This leg folds down from the right rear motor cup of a 195 g quadcopter, and its foot must stand about 32 mm below the hinge. The cup has a level bearing of 5.6 mm bore and 4.1 length, open at its inner end to a screwdriver and a washer of 2 x 7 x 0.5 mm. A 5.5 x 1.5 O-ring lies between leg and cup in a gap of 1.2 and gives the friction that keeps the leg where the hand sets it. Above the hinge a ledge, its underside 4.23 above the axis, stands 3.6 out from the cup's face and ends 4.5 to each side of the axis; it has to stop the leg both when stowed level and when swung 15 degrees outward past plumb. A hard landing puts 10 N upward on the foot. The yearly need is 100,000.

Leg and axle are one ABS moulding, which saves a pin and its fit. The axle is 5.4 across, for 0.2 of play, and 5.3 long, so it passes the O-ring's gap and ends level with the bearing. The washer is then clamped on the axle by a thread-forming screw and never pinches the bearing. The gap squeezes the ring by a fifth.

The head's outline makes both stops. A 15 degree bevel, 4.2 from the axis, meets the ledge when the leg is down, and a corner on the other side meets it when stowed. Between them the top is relieved to 3.75 so that it swings clear. The draft leans the bevel 3 degrees, so it touches the ledge first along the leg's inner face. Past plumb, the ground pushes the bevel onto the ledge, so the ring carries no landing load.

The shank is a channel 4.4 deep with 1.2 walls, open toward the cup, with 3 degrees of draft. The head stays solid round the axle.

The model, in CadQuery:

```python
"""Right rear leg."""

import math
import cadquery as cq

WALL = 1.2
FINE_DRAFT = 0.6  # bosses and ribs
SHANK_DRAFT = 3
PILOT_D = 1.4
FOOT_Z = -9.5
HIP_Z = 23.5
HIP_R = 4.2
SHANK_T = 4.4
AXLE_D = 5.4
AXLE_L = 4.1
HIP_GAP = 1.2
KNEE, TOE = (-6.5, 16), (-2.8, 3.6)  # the leg's shoulder (x, z) and its foot (from x, to x); x is from the axle, z on the scale of HIP_Z, the axle's height
SPLAY = 15


def outline(corners):
    """A flat sketch through corners (x, y) or (x, y, radius)."""
    points = [c[:2] for c in corners]
    sketch = cq.Sketch().polygon([*points, points[0]])
    for x, y, radius in (c for c in corners if len(c) > 2):
        sketch = sketch.reset().vertices(cq.NearestToPointSelector((x, y, 0))).fillet(radius)
    return sketch.reset()


def turned(profile):
    """A profile of corners (radius, y) turned about y."""
    return cq.Workplane("XY").polyline(profile).close().revolve(360, (0, 0, 0), (0, 1, 0))


def rear_leg_side():
    """A bevel and a corner of the head meet the ledge; between them it is relieved, and swings clear."""
    foot, relieved, splay = FOOT_Z - HIP_Z, HIP_R - 0.45, math.radians(SPLAY)
    bevel = [(HIP_R, HIP_R * (1 - math.sin(splay)) / math.cos(splay)), ((HIP_R - relieved * math.cos(splay)) / math.sin(splay), relieved)]
    return [*bevel, (-relieved, relieved, relieved + 0.1), (-HIP_R - 0.02, -HIP_R - 0.6, 0.4), (KNEE[0], KNEE[1] - HIP_Z, 2), (TOE[0], foot, 1.6), (TOE[1], foot, 1.6), (HIP_R, KNEE[1] - HIP_Z)]


def axle():
    """The round axle, with a round edge at its end."""
    end = HIP_GAP + AXLE_L
    tip_r = AXLE_D / 2 - end * math.tan(math.radians(FINE_DRAFT))
    return turned([(0, 0), (AXLE_D / 2, 0), (tip_r, -end), (0, -end)]).faces("<Y").edges().fillet(0.3)


def axle_pilot(lead=0.25):
    """A cored hole with a lead-in at its mouth."""
    mouth, end = -HIP_GAP - AXLE_L, SHANK_T - WALL
    end_r = PILOT_D / 2 - (end - mouth) * math.tan(math.radians(FINE_DRAFT))
    return turned([(0, mouth - 0.01), (PILOT_D / 2 + lead, mouth - 0.01), (PILOT_D / 2, mouth + lead), (end_r, end), (0, end)])


def make_right_rear_leg():
    """Drawn plumb, about its axle, with its inner face on y = 0: a channel, open toward the arm."""
    shank = (
        cq.Workplane("XZ")
        .placeSketch(outline(rear_leg_side()))
        .extrude(-SHANK_T, taper=SHANK_DRAFT)
        .faces(">Y").edges().fillet(0.8)
    )

    # the walls are WALL thick at 0.1 outside the inner face
    inset = WALL + 0.1 * math.tan(math.radians(SHANK_DRAFT))
    room = (
        shank.faces("<Y").wires().toPending()
        .offset2D(-inset)
        .extrude(WALL - SHANK_T, combine=False, taper=SHANK_DRAFT)
    )

    # the head stays solid around the axle
    head = cq.Workplane("XY", origin=(0, 0, -AXLE_D / 2 - WALL)).box(18, 18, 13, centered=(True, True, False))

    return shank.cut(room.cut(head)).union(axle()).cut(axle_pilot())


result = make_right_rear_leg()
```
